A drone has a data socket and a card slot at its tail, behind a recess in the shell. This door keeps rain and grit out of them. Datum: the recess's centre; x across, z up.

- The recess is 46 × 9.4 mm with 1.8 mm corners, in a skin curved to a radius of 75 mm.
- Its floor is flat over the middle 27 mm, 2.3 mm deep at the centre, then follows the skin 1.1 mm below it.
- A 38 × 7 mm window, its middle at z −0.1, pierces the floor, whose wall is 0.9 to 1.2 mm thick.
- Behind the window a board's edge lies at z −1.5 to −0.3, 1 mm behind the floor. Sockets stand on it within x ±14.5, almost at the floor.
- A 1.7 mm hole at x 20.9, z 2 is free for keeping the door captive; it should come out 7 mm.
- Opened by fingernail, without tools; IP43, −20 to 50 °C.
- 12,000 a year.

The door must seal, stay put and never get lost, with no room for a hinge or catch. Pressed EPDM does all three in one piece, and stands weather and cold.

A flange fills the recess, 0.2 mm oversize on each side and flush with the curved skin. Behind it a plug, 0.15 mm oversize on each side, squeezes into the window. Along its long edges a bead, 0.5 mm oversize, snaps behind the wall. The plug's ends carry no bead. The wall's back is flat in the middle. A bead that followed the skin's curve would stand up to 0.45 mm inside the wall there, and near the ends 0.8 to 1 mm behind it, so the door's top edge could lift by 0.8 mm. The bead's front therefore follows the wall's back, with 0.9 mm of rubber behind it all along.

The sockets leave no depth in the middle, so the plug is cut away there from the board upward, and a slot across it clears the board's edge. What remains seals below, but not all round: the top is open over 29 mm, the slot opens each end over 1.8 mm, and the small hole lies outside the plug. Rain that crept past a flange with 0.1 mm of play would get in. That is why the flange is oversize: its edge seals round the whole recess.

A 1.4 mm stalk with a 2.5 mm head is pulled once through the small hole. A head with a blunt tip would enter the hole by only 0.75 mm, in a wall about 1 mm thick, and leave nothing to pull. So the head has a tail, 1.4 mm thick and 15 mm long, which is wetted, fished out through the window, and cut off once the head is through. The stalk's 8.5 mm length lets the door come 7 mm clear and swing aside. A lip 13 mm wide stands 1.2 to 1.5 mm proud for the fingernail.

The model, in CadQuery:

```python
"""Tail door. A flange, 0.2 tight in the recess, and a plug, 0.15 tight, with a bead behind the wall; the plug is cut away round the sockets.
Drawn where it sits in the drone: y points aft, out of the recess, whose centre is at x 0, z 40 and whose flat floor is at y 95."""

import math
import cadquery as cq

TAIL_Y = 97.5
TAIL_R = 75
FLOOR_Z = 54
DOOR_HALF, DOOR_Z, DOOR_T, DOOR_SEAT_Y = 23, (35.3, 44.7), 1.1, 95  # the recess takes a USB-C plug's 12.35 x 6.5 overmould
PORTS_HALF = 19
PORTS_Z = (36.4, 43.4)
DOOR_TETHER = (20.9, 42)
TETHER_D = 1.4
TETHER_PULL = 7
TETHER_TAIL = 15  # pulls the head through its hole, and is then cut off
MAIN = (46, 143.5, 1.2)
MAIN_Z = 39.7


def tan(degrees):
    return math.tan(math.radians(degrees))


def block(x0, x1, y0, y1, z0, z1, draft=0):
    return (
        cq.Workplane("XY", origin=((x0 + x1) / 2, (y0 + y1) / 2, z0))
        .rect(x1 - x0, y1 - y0)
        .extrude(z1 - z0, taper=draft)
    )


def tail(wall=0, draft=0.6):
    """The round of the tail; its radius holds at z = FLOOR_Z, above the door, and changes with the draft from there."""
    r, height = TAIL_R - wall, FLOOR_Z - 20
    cone = cq.Solid.makeCone(r - height * tan(draft), r, height, cq.Vector(0, TAIL_Y - TAIL_R, 20), cq.Vector(0, 0, 1))
    return cq.Workplane(obj=cone)


def door_seat():
    """All that lies ahead of the floor of the door's recess. The floor is flat in the middle, where the plugs go."""
    return tail(DOOR_T).intersect(block(-60, 60, 60, DOOR_SEAT_Y, 25, 60))


def wall_back(depth=0):
    """All that lies ahead of the back of the floor's wall, or so much further ahead. It is flat in the middle, like the floor."""
    return tail(DOOR_T + 1.3 + depth, -0.6).intersect(
        block(-60, 60, 60, DOOR_SEAT_Y - 1.1 - depth, 33.5, 60, draft=0.6)
    )


def rounded(half, heights, r, y):
    """A rounded rectangle at y, drawn forward to y = 86 and narrowing on the way."""
    z0, z1 = heights
    return (
        cq.Workplane("XZ", origin=(0, y, (z0 + z1) / 2))
        .sketch()
        .rect(2 * half, z1 - z0)
        .vertices()
        .fillet(r)
        .finalize()
        .extrude(y - 86, taper=0.6)
    )


def door_outline(by=0):
    return rounded(DOOR_HALF - by, (DOOR_Z[0] + by, DOOR_Z[1] - by), 1.8 - by, TAIL_Y + 1)


def port_window(by=0):
    return rounded(PORTS_HALF - by, (PORTS_Z[0] + by, PORTS_Z[1] - by), 1.2 - by, DOOR_SEAT_Y + 1)


def tether(length, origin):
    """A stalk forward from the origin, with a head that is pulled through its hole once, by its tail, and stays behind the wall"""
    r = TETHER_D / 2
    return (
        cq.Workplane("XY", origin=origin)
        .polyline([
            (0, 0.3),
            (r, 0.3),
            (r, -length),
            (r + 0.55, -length),
            (r + 0.55, -length - 0.4),
            (r, -length - 2),
            (r, -length - 2 - TETHER_TAIL),
            (0, -length - 2 - TETHER_TAIL),
        ])
        .close()
        .revolve(360, (0, 0, 0), (0, 1, 0))
    )


low = PORTS_Z[0]
x, z = DOOR_TETHER
seat = TAIL_Y - TAIL_R + math.sqrt((TAIL_R - DOOR_T) ** 2 - x * x)

plug = port_window(-0.15).intersect(tail(0.5)).cut(tail(DOOR_T + 2.8))
bead = (
    port_window(-0.5)
    .intersect(wall_back())
    .cut(wall_back(0.9))
    .intersect(block(-PORTS_HALF + 1, PORTS_HALF - 1, 80, 100, 30, 50))
)
flange = door_outline(-0.2).intersect(tail()).cut(door_seat())
grip = (
    cq.Workplane("YZ", origin=(-6.5, 0, 0))
    .polyline([(TAIL_Y - 1, low - 0.4), (TAIL_Y + 1, low - 0.4), (TAIL_Y + 1, low + 0.4), (TAIL_Y - 1, low + 1.6)])
    .close()
    .extrude(13)
)

door = (
    plug.union(bead)
    .cut(block(-14.6, 14.6, 80, DOOR_SEAT_Y, MAIN_Z - MAIN[2] - 0.5, 50))
    .cut(block(-30, 30, 80, DOOR_SEAT_Y - 0.7, MAIN_Z - MAIN[2] - 0.3, MAIN_Z + 0.3))
    .union(flange)
    .union(grip)
    .union(tether(1.5 + TETHER_PULL, (x, seat, z)))
)

result = door
```
